Sheet-metal sides shield the hot barrel of an injection unit. They need brackets that hold both sides at the right distance and pass under the barrel.

Datum: the barrel's axis.
- Feet: level steel faces 195 mm below the axis, 40 mm wide, centred at ±150 mm; weldable.
- Sides: 2 mm sheets with inner faces at ±198 mm. Their lower edge is 145 mm below the axis, and the M6 screw holes are 123 mm below.
- Keep clear: heater bands of 186 mm diameter, and a duct 24 mm wide that reaches 104 mm below the axis.

The sheets weigh about 6 kg each and carry a lid of 14 kg, and they get knocked during service. The space is warm. Each unit takes five along its length, so 300 a year.

One piece that spans both sides keeps the sheets parallel without any setting. The saddle is a small bridge, flame-cut from 30 mm S235 and welded down on two 40 mm feet.

Its crossbar is 32 mm high and tops out 123 mm below the axis, 19 mm under the wire duct. Outside the feet, ears rise to 95 mm below the axis and end at ±198 mm, where the sheets lie flat against them. The ears start level with the sheets' lower edge.

The plate is thick so that each ear's edge can take an M6 thread directly, 14 mm deep, with 12 mm of steel on either side. Thin sheet brackets would need captive nuts, or someone to hold each loose one from below, 22 mm up behind the sheet's lower edge. Strength is no question with so light a load.

The model, in build123d:

```python
"""Shroud saddle. Heights are measured from the floor: the barrel's axis runs along x at y = 0, z = 1745."""

import math
from functools import cache
from build123d import *

PITCH = {3: 0.5, 4: 0.7, 5: 0.8, 6: 1, 8: 1.25, 10: 1.5, 12: 1.75, 16: 2, 20: 2.5, 24: 3}
CLEARANCE = {3: 3.4, 4: 4.5, 4.2: 4.8, 5: 5.5, 6: 6.6, 8: 9, 10: 11, 12: 13.5, 16: 17.5, 20: 22, 24: 26}
CAP_HEAD = {3: (5.5, 2.5), 4: (7, 3), 5: (8.5, 4), 6: (10, 5), 8: (13, 6), 10: (16, 8), 12: (18, 10), 16: (24, 14), 20: (30, 17), 24: (36, 19)}
CLINCH = {5: (6.4, 8.7, 2), 6: (8.7, 11, 4)}  # self-clinching nuts: shank, body, height
SHEET, THIN = 3, 2  # folded steel; the inside bend radius is one thickness
BEARER_Y = 150
BEARER_T = 40
SHROUD_HALF = 200
SHROUD_Z = (1550, 1905)
SHROUD_HEM = 1600
SADDLE_X, SADDLE_T, SADDLE_Z = (1165, 1455, 1740, 1870, 2088), 30, (1590, 1622, 1650)
X, Y, Z = Vector(1, 0, 0), Vector(0, 1, 0), Vector(0, 0, 1)
CUT = Mode.SUBTRACT
UP = (Align.CENTER, Align.CENTER, Align.MIN)
FLOOR = Location()


def both(half, middle=0):
    return middle - half, middle + half


def size(span):
    return span[1] - span[0]


def facing(at, way, x=None):
    """A place whose z points along way."""
    return Location(Plane(at, x_dir=x or (Y if abs(Vector(way).X) > 0.9 else X), z_dir=way))


def outline(points):
    """A sketch through corners (u, v) or (u, v, radius)."""
    with BuildSketch() as sketch:
        Polygon(*[p[:2] for p in points], align=None)
        for radius in sorted({p[2] for p in points if len(p) > 2 and p[2]}):
            fillet([v for v in sketch.vertices() if any(p[2:] == (radius,) and math.dist(p[:2], (v.X, v.Y)) < 1e-6 for p in points)], radius)
    return sketch.sketch


def prism(axis, points, span, mode=Mode.ADD, taper=0):
    """An outline in the other two axes, extruded over a span of this one."""
    plane = {"X": Plane.YZ.offset(min(span)), "Y": Plane.XZ.offset(-max(span)), "Z": Plane.XY.offset(min(span))}[axis]
    extrude(plane * outline(points), amount=abs(size(span)), dir=plane.z_dir, taper=taper, mode=mode)


class Screws:
    """A set of like screws. Their heads bear at the points, toward way; grip is the length that they pass through freely."""

    def __init__(self, d, length, grip, way, points, frames=(FLOOR,), kind="ISO4762"):
        self.d, self.length, self.grip, self.kind = d, length, grip, kind
        self.places = [frame * facing(p, way) for frame in frames for p in points]
        self.name = f"{kind} {d}x{length}" if kind == "TAPPING" else f"{kind} M{d}x{length}"

    def cut(self, frame, diameter, start, end):
        with Locations(*[frame.inverse() * place * Pos(0, 0, -end) for place in self.places]):
            Cylinder(diameter / 2, end - start, align=UP, mode=CUT)

    def clear(self, frame, sink=0):
        self.cut(frame, CLEARANCE[self.d], 0, self.grip)
        if sink:
            self.cut(frame, CAP_HEAD[self.d][0] + 1 + (self.d > 6), -sink, 0)

    def tap(self, frame, depth=None):
        self.cut(frame, self.d, self.grip, self.grip + depth if depth else self.length + math.ceil(3.5 * PITCH[self.d] + 0.3 * self.d))

    def clinch(self, frame):
        self.cut(frame, CLINCH[self.d][0], self.grip, self.grip + SHEET)

    def nuts(self):
        """Where their clinch nuts stand, on the far face of the sheet."""
        return [place * Pos(0, 0, -self.grip - SHEET) * Rot(180, 0, 0) for place in self.places]

    def threads(self, frame, depth, count=None):
        ends = [[list((frame.inverse() * place * Pos(0, 0, -z)).position) for z in (self.grip, self.grip + depth)] for place in self.places[:count]]
        return [thread(False, self.d, a, b) for a, b in ends]


def thread(male, d, start, end, pitch=None):
    return {"male": male, "d": d, "pitch": pitch or PITCH[d], "from": [round(v, 3) for v in start], "to": [round(v, 3) for v in end]}


SIDES = (-1, 1)


def outward(side, x, y, z):
    """A place on the operator's (-1) or far (1) side, its z pointing away from the machine and its y up."""
    return facing((x, side * y, z), Y * side, X * -side)


SADDLES = [Pos(x, 0, 0) for x in SADDLE_X]
SHROUD_SCREWS = Screws(6, 10, THIN, Z, [(0, 0, 0)], [outward(side, x, SHROUD_HALF, SADDLE_Z[1]) for side in SIDES for x in SADDLE_X])


def flipped(points, across, up=1):
    return [(across * u, up * v, *radius) for u, v, *radius in points][::across * up]


@cache
def make_saddle():
    (inner, outer), (under, over, top), half = both(BEARER_T / 2, BEARER_Y), SADDLE_Z, SHROUD_HALF - THIN
    right = [(inner, under, 10), (inner, SHROUD_Z[0]), (outer, SHROUD_Z[0]), (outer, under - 10, 10), (half, SHROUD_HEM), (half, top), (outer - 10, top), (inner, over, 10)]
    with BuildPart() as saddle:  # it holds both sides of the shroud
        prism("X", right + flipped(right, -1), both(SADDLE_T / 2))
        SHROUD_SCREWS.tap(SADDLES[0])
    return saddle.part


result = make_saddle()
```
